Please design the nose of a 16 A C19 outlet (IEC 60320 sheet J), 80,000 a year. The nose is 20 × 28 and 20 deep. Take its back as datum; it stands on a flat cover, and the outlet's face is at 21.5.

- Blades, 2 along x and 6 along y, enter at (4, ±6.5) and, for earth, (-4, 0).
- Spring contacts stand on the cover at (4, ±6.75) and (-4, 0.25). Each band is 4.8 along x, 10.5 along y and 5.2 high. Its round end reaches 6.2 from the contact's centre: outward at the live poles, toward -y at earth. Leaves 6 wide rise to 16 and spread to 4.9; allow each 0.4 of movement.
- The cup round it is 28 × 36 inside at its mouth, widening to 28.4 × 36.4 at the rim round the foot, with two rim notches 8.2 wide at x = 3, roofs at 1.7.

Plug force is 60 N either way. A soldering iron works behind the cover. UL 94 V-0; the mould has two halves and no slides.

With a 20 mm deep nose and its face at 21.5, only 1.5 mm remains for the foot, so strength there decides the material. A 60 N pull puts 30 N on each ear, about 4.9 mm from the nose. If only a strip as wide as the ear carried it, the stress would be 30 × 4.9 / (8 × 1.5² / 6) = 49 MPa. PBT-GF30 V0 bears about twice that and tolerates the soldering heat.

The outline has no key, so the ears do that job: both sit 3 mm toward +x, and the core enters its cup one way only.

Each band has a close seat, 0.15 clear a side, under a roof that holds the contact when the plug is drawn. The live seats' round ends come within 0.9 mm of the nose's outside, the thinnest wall. Pockets of 7.2 × 6.5 through the seats' middles give the leaves room and then stop them. Slots are 2.6 × 6.6. Three hollows open from behind, so everything releases along one axis.

The model, in CadQuery:

```python
"""C19 core. Its back, the brief's datum, lies at z = -21.1, and the outlet's face at z = 0.4."""

import cadquery as cq

BEZEL_H = 0.4
PLAY = 0.2
SKIN = 1.5
DRAFT = 0.6
CORE, DEPTH, CORNER = (20, 28), 20, 2.5
BLADE, APART, EARTH = (2, 6), 13, 8
RECESS = (28, 36)
C13_APART = 14
SLOT_PLAY, LEAD_IN = 0.6, 0.3
EAR_W = 8
EAR_X = 3
POCKET_TOP = -3.6
CORINGS = [(-4.5, 9.9, 7, 5), (-4.5, -9.9, 7, 5), (4.5, 0, 7, 2.4)]  # places and sizes
STRIP, GAP, BAND, LEAF_W, POCKET, TURNS = 0.8, 3.2, 5.2, 6, (7.2, 6.5), (270, 90, 90)
FOLD_AT = 0.8
HEEL = 1.3
SEAT_PLAY = 0.15
BASE = BEZEL_H - DEPTH - SKIN  # cores and contacts stand here
FOLD = -LEAF_W / 2 - FOLD_AT  # the fold's centre
SLOTS = [(EARTH / 2, APART / 2), (EARTH / 2, -APART / 2), (-EARTH / 2, 0)]
EYE = (APART - C13_APART) / 4  # each contact stands 0.25 off its slot, so that one shape of it meets all three bus bars behind the cover
POLES = [(x, y - EYE * way, turn) for (x, y), way, turn in zip(SLOTS, (1, -1, 1), TURNS)]


def drafted(sketch, start, end):
    """The sketch drawn from one height to another, narrowing as it goes."""
    return (
        cq.Workplane("XY", origin=(0, 0, start))
        .placeSketch(sketch)
        .extrude(end - start, taper=DRAFT)
    )


def rounded(width, height, radius):
    """A rectangle with rounded corners."""
    return cq.Sketch().rect(width, height).vertices().fillet(radius)


def outlet_outline(size):
    """The core's or the recess's outline."""
    ring = (size[0] - CORE[0]) / 2
    return rounded(*size, CORNER + ring / 2)


def band_room(width, end):
    """A room that is round at a contact's fold, and square at x = end."""
    half = width / 2
    return (
        cq.Sketch()
        .segment((FOLD, -half), (end, -half))
        .segment((end, half))
        .segment((FOLD, half))
        .arc((FOLD, half), (FOLD - half, 0), (FOLD, -half))
        .assemble()
    )


floor = BEZEL_H - DEPTH
nose = drafted(outlet_outline(CORE), floor, BEZEL_H)
seat = drafted(
    band_room(GAP + 2 * (STRIP + SEAT_PLAY), LEAF_W / 2 + HEEL + SEAT_PLAY),
    BASE,
    BASE + BAND + PLAY,
)
pocket = drafted(rounded(*POCKET, 0.5), BASE, POCKET_TOP).union(
    drafted(band_room(GAP, 0), BASE, POCKET_TOP)
)

insert = (
    cq.Workplane("XY", origin=(0, 0, BASE))
    .placeSketch(outlet_outline(RECESS))
    .extrude(floor - BASE)
)
ears = cq.Workplane("XY", origin=(EAR_X, 0, BASE)).box(
    EAR_W, RECESS[1] + 2 * SKIN, SKIN, centered=(True, True, False)
)
insert = insert.union(ears).union(nose)

for x, y, *size in CORINGS:
    insert = insert.cut(drafted(rounded(*size, 0.8), BASE, POCKET_TOP).translate((x, y, 0)))

for x, y, turn in POLES:
    for room in (pocket, seat):
        insert = insert.cut(room.rotate((0, 0, 0), (0, 0, 1), turn).translate((x, y, 0)))

slots = (
    cq.Workplane("XY", origin=(0, 0, POCKET_TOP))
    .pushPoints(SLOTS)
    .rect(BLADE[0] + SLOT_PLAY, BLADE[1] + SLOT_PLAY)
    .extrude(BEZEL_H - POCKET_TOP)
)
insert = (
    insert.cut(slots)
    .faces(">Z")
    .edges(cq.selectors.BoxSelector((-6, -10, BEZEL_H - 0.1), (6, 10, BEZEL_H + 0.1)))
    .chamfer(LEAD_IN)
)

result = insert
```
